The whole back of an office chair hangs on this bracket, which joins it to the reclining carrier under the seat. Take as datum the top of the carrier's 4 mm floor, on its centre line at its rear edge: M8 bolts come up through the floor at x ±25, y −64 and at x 0, y −16, between walls 88 mm apart with 4 mm corner radii, and the back frame's upright mounting face is at y 26, with M8 threads at x ±19.5, z 54.5 and 85.5. A sitter pushes rearward with 560 N at z 442; 30,000 chairs are built a year, for indoor use.

A flat floor and an upright face call for an L. One bend in a 70 x 12 mm bar of S355 makes it, without a weld in the most loaded corner. The 70 mm width lies flat between the carrier's corner radii.

The push makes 560 × 0.436 = 244 Nm at the bend, or 145 MPa on the full section. The weakest place is the lower pair of 9 mm holes for the frame's bolts. There 217 Nm acts on 52 x 12 mm and gives 174 MPa, half the yield of 355.

On the carrier the bracket pries about the floor's rear edge, so its foot runs forward past the front bolts. With 64 mm of lever, each of those two pulls about 1.9 kN. The bar is tapped for them, and 12 mm gives one and a half diameters of thread, so no loose nuts are needed. The bend's inner radius is 19 mm, well over the bar's thickness. The bar is powder coated.

CAD program (CadQuery, mm):

```python
"""Back bracket. The brief's datum, the top of the carrier's floor at its rear edge, lies at y 234, z 4 here."""

import cadquery as cq

MECH_Z = 376
SHEET = 4
BRACKET_FROM, BRACKET_BOLTS = 158, [(-25, 170), (25, 170), (0, 218)]
BACK_AT = (0, 70, 652)
MOUNT_Y = 190
MOUNT = (84, 68)
MOUNT_Z = -202
MOUNT_BOLTS = [(x, MOUNT_Z + z) for x in (-19.5, 19.5) for z in (-15.5, 15.5)]
BRACKET, BRACKET_BEND = (70, 12), 25

BRACKET_HOLES = [(x, z + BACK_AT[2] - MECH_Z) for x, z in MOUNT_BOLTS]

width, thickness = BRACKET
front = BACK_AT[1] + MOUNT_Y
back = front + thickness
top = BACK_AT[2] - MECH_Z + MOUNT_Z + MOUNT[1] / 2 - 1
inner, outer = BRACKET_BEND - thickness / 2, BRACKET_BEND + thickness / 2

# A flat bar bent up at the back, drawn from the side
bracket = (
    cq.Workplane("YZ")
    .moveTo(BRACKET_FROM, SHEET)
    .lineTo(back - outer, SHEET)
    .tangentArcPoint((outer, outer))
    .lineTo(back, top)
    .lineTo(front, top)
    .lineTo(front, SHEET + outer)
    .tangentArcPoint((-inner, -inner))
    .lineTo(BRACKET_FROM, SHEET + thickness)
    .close()
    .extrude(width / 2, both=True)
)

bolts = cq.Workplane("XY").pushPoints(BRACKET_BOLTS).circle(8 / 2).extrude(20)
holes = cq.Workplane("XZ", origin=(0, 300, 0)).pushPoints(BRACKET_HOLES).circle(9 / 2).extrude(60)

result = bracket.cut(bolts).cut(holes)
```
